A rubber track is kept tight by an idler wheel that slides lengthwise on a spring. This piece carries the idler's axle.

- Datum: the axle's centre, x toward the spring and z up.
- Axle: 14.05 mm, through (0, 0).
- The frame's two side plates stand 20 mm apart. Each has one slot along x for the axle's bush and another for a 6 mm guide pin at (55, −12).
- Both pairs of bushes have 1 mm flanges between the piece and the plates.
- Spring: 18 mm outside, its axis at z = 6 and its end at x = 12, pushing with 350 N.
- Travel: 12 mm out and 1 mm in, and 16 mm in for fitting the track.
- Grit and wet. 300 a year.

The spring pushes 6 mm above the axle, so it tries to tip the block with 350 × 6 = 2,100 N mm. A second guide 55 mm away takes that with only 38 N. So the block gets a tail, which has to run under the spring. Its top is at z = −6.5, and the spring's lower edge is at −3, which leaves 3.5 mm.

I mill it from 6061 flat bar in two set-ups, as a plain profile 17.8 mm thick. Between the bush flanges that leaves 0.2 mm of play in all. The inner corner under the spring has a radius of 3.5 mm, so a 6 mm cutter can make it, and it ends just where the spring's seat begins. The axle's bore is 14 mm with at least 5 mm of metal round it. The guide pin's hole is 0.02 mm under size, so the pin stays put. The block is anodised.

CAD program (CadQuery, mm):

```python
"""Tension block. The origin is the axle's centre, midway between the side plates; y is up here (the brief's z), and z runs along the axle."""

import cadquery as cq

DOWEL_PRESS = 0.02
PLATE_GAP = 20
AXLE_SEAT = 14
TAIL_PIN = (6, 26)
TAIL_AT = (55, -12)
BUSH_FLANGE_T = 1
BLOCK_W, BLOCK_NOSE, BLOCK_TOP, BLOCK_RAIL = PLATE_GAP - 2 * BUSH_FLANGE_T - 0.2, 12, 16, (-18, -6.5)

(low, high), tail = BLOCK_RAIL, TAIL_AT[0] + TAIL_PIN[0]

block = (
    cq.Workplane("XY")
    .polyline([(-BLOCK_NOSE, low), (tail, low), (tail, high), (BLOCK_NOSE, high), (BLOCK_NOSE, BLOCK_TOP), (-BLOCK_NOSE, BLOCK_TOP)])
    .close()
    .extrude(BLOCK_W / 2, both=True)
    .edges("|Z and <X").fillet(10)
    .edges("|Z and >X").fillet(5)
    .edges(cq.selectors.NearestToPointSelector((BLOCK_NOSE, high, 0))).fillet(3.5)
    .edges(cq.selectors.NearestToPointSelector((BLOCK_NOSE, BLOCK_TOP, 0))).fillet(1)
)

block = (
    block.faces(">Z").workplane(origin=(0, 0, 0))
    .hole(AXLE_SEAT)
    .moveTo(*TAIL_AT)
    .hole(TAIL_PIN[0] - DOWEL_PRESS)
)

result = block
```
